We need a piston for a double-acting cylinder with a 50 mm bore, 3,000 a year, at up to 1.0 MPa (1,963 N). Take its underside on the axis as datum.

The steel rod comes from above. It ends in an M20 x 1.5 thread, 11.5 mm long and flush with the underside, under a 22 mm pilot. A washer 5 mm thick is clamped between the rod's shoulder and the piston. The pilot passes through it and enters the piston by 5 mm.

The piston carries a split guide ring 50 x 47 x 6, a double-acting seal 50 x 42 x 3 and a plastic-bonded ring magnet 48 x 38 x 4 for the position switches. The washer covers the magnet, which must not be squeezed. Air must not creep along the thread; a 22 x 2 O-ring is available. The underside lands on a rubber ring, 33 mm inside and 43 mm outside. A blow on the rod can press the guide ring sideways with 11 kN for a moment.

Everything here is round and on one axis, so the piston is turned from 6061-T6 bar with all its seats in one chucking. It is 49.6 mm across: the guide ring touches the bore, the metal does not.

From below come the guide ring's groove, 6.2 mm wide, then the seal's, 3.5 mm wide. The ring presses the bore with 11,000 / (50 × 6) = 37 MPa at the worst blow, acceptable only for a moment.

The top is stepped down to a 37.8 mm hub, 4.2 mm high. The washer clamps on the hub and leaves the 4 mm magnet 0.2 mm of play.

A 22 mm bore, 5.5 mm deep, centres the rod, and a wider recess at its mouth holds the O-ring that seals the thread. That leaves 13.5 mm of M20 thread. Two 4 mm holes in the underside, 29 mm apart, take a pin spanner. Total height is 19 mm.

The part in OpenSCAD (millimetres):

```openscad
// Piston.

$fn = 96;

BORE = 50; // H8
POINT = 140; // angle of a drill's point
CORD_DEPTH = 1.6;
CORD_SLOT = 2.7;
PISTON_D = 49.6;
PISTON_T = 19;
PISTON_NOSE = 1.5;
WEAR_Z = 2.3;
WEAR_SLOT = 6.2;
WEAR_T = 1.5;
PISTON_SEAL_Z = 9.8;
PISTON_SEAL_SLOT = 3.5;
PISTON_SEAL_ROOT = 42;
MAGNET_BORE = 38;
MAGNET_T = 4;
MAGNET_PLAY = 0.2;
SPANNER_D = 4;
SPANNER_PITCH = 29;
SPANNER_DEPTH = 5;
PILOT_D = 22;
PILOT_BORE_DEPTH = 5.5;
ROD_FOOT_D = 20;

MAGNET_Z = PISTON_T - MAGNET_T - MAGNET_PLAY;
eps = 0.01;

// A blind hole down from the origin, with the drill's point.
module drilled(d, depth) {
    rotate_extrude()
        polygon([
            [0, eps],
            [0, -depth - d / 2 / tan(POINT / 2)],
            [d / 2, -depth],
            [d / 2, eps]
        ]);
}

// A flat-bottomed hole, or the threaded length of a tapped one.
module sunk(d, depth) {
    translate([0, 0, -depth])
        cylinder(d = d, h = depth + eps);
}

// The outline of a round piece as (diameter, z), ready to revolve.
module half_section(points) {
    polygon([for (p = points) [p[0] / 2, p[1]]]);
}

function piston_outline() =
    let (hub = MAGNET_BORE - MAGNET_PLAY, step = MAGNET_Z)
    [
        [PISTON_D - 2 * PISTON_NOSE, 0],
        [PISTON_D, PISTON_NOSE],
        [PISTON_D, step - 0.3],
        [PISTON_D - 0.6, step],
        [hub, step],
        [hub, PISTON_T - 0.5],
        [hub - 1, PISTON_T]
    ];

module piston() {
    difference() {
        rotate_extrude()
            difference() {
                half_section(concat(
                    [[ROD_FOOT_D, 0]],
                    piston_outline(),
                    [[ROD_FOOT_D, PISTON_T]]
                ));
                translate([(BORE - 2 * WEAR_T) / 2, WEAR_Z])
                    square([BORE, WEAR_SLOT]);
                translate([PISTON_SEAL_ROOT / 2, PISTON_SEAL_Z])
                    square([BORE, PISTON_SEAL_SLOT]);
            }
        translate([0, 0, PISTON_T]) {
            sunk(PILOT_D, PILOT_BORE_DEPTH);
            sunk(PILOT_D + 2 * CORD_DEPTH, CORD_SLOT);
        }
        for (side = [-1, 1])
            translate([side * SPANNER_PITCH / 2, 0, 0])
                rotate([180, 0, 0])
                    drilled(SPANNER_D, SPANNER_DEPTH);
    }
}

piston();
```
